- Balances a shaker platform that circles with a throw of 8 mm at up to 300 rpm. The platform and half its load come to 18 kg.
- It turns with a horizontal pulley, hung from its underside, on the side opposite the crank pin.
- Datum: the pulley's axis and underside. Two M6 screws come down through the 14 mm thick pulley, 45 mm from the axis away from the pin and 32 mm to either side. They are 25 mm long under the head.
- A fixed bearing housing, 55 mm across, stands on the axis and reaches up almost to the pulley.
- Fixed parts lie 26 mm below the pulley's underside, and others 135 mm out from the axis.
- Dry, enclosed space; 800 a year.

The balance asked is 18 kg × 8 mm = 144 kg mm. Steel plate gets that into a flat space, and a laser cuts the outline with no tooling, so I use S235, 20 mm thick and zinc-plated.

The shape is half a ring, because everything on the pin's side of the axis would work against it. The inner radius of 31 mm clears the bearing housing by 3.5 mm. The outer radius follows from the moment: ⅔ × (112³ − 31³) × 20 mm × 7.85 × 10⁻⁶ kg/mm³ = 144 kg mm. At 112 mm it stays 23 mm inside the nearest fixed part, and 6 mm is left below it.

The weight is about 2.9 kg and pulls outward with 0.144 × 31.4² = 142 N. Its two screws sit close to its centre of mass, 50 mm out, so they are loaded evenly. Their holes are drilled and tapped M6 right through in a jig, which gives 11 mm of thread in use. The corners are rounded to 3 mm.

CAD program (FreeCAD, mm):

```python
"""Counterweight. Origin on the pulley's axis, at the weight's underside: the pulley's underside is at z = 20, and the crank pin lies toward +x."""

import FreeCAD as App
import Part
from FreeCAD import Vector

WEIGHT_R, WEIGHT_T, WEIGHT_SCREWS = (31, 112), 20, ((-45, -32), (-45, 32))  # 144 kg mm: the platform and half its load, 18 kg, at the throw

# half a ring, on the -x side
weight = Part.makeCylinder(WEIGHT_R[1], WEIGHT_T, Vector(0, 0, 0), Vector(0, 0, 1), 180)
weight = weight.rotated(Vector(0, 0, 0), Vector(0, 0, 1), 90)
weight = weight.cut(Part.makeCylinder(WEIGHT_R[0], WEIGHT_T))

# the four upright edges at the ends of the half ring
corners = [
    e for e in weight.Edges
    if abs(e.CenterOfMass.x) < 1e-3 and abs(e.CenterOfMass.z - WEIGHT_T / 2) < 1e-3
]
weight = weight.makeFillet(3, corners)

for x, y in WEIGHT_SCREWS:
    weight = weight.cut(Part.makeCylinder(6 / 2, WEIGHT_T, Vector(x, y, 0)))

result = weight
Part.show(result)
```
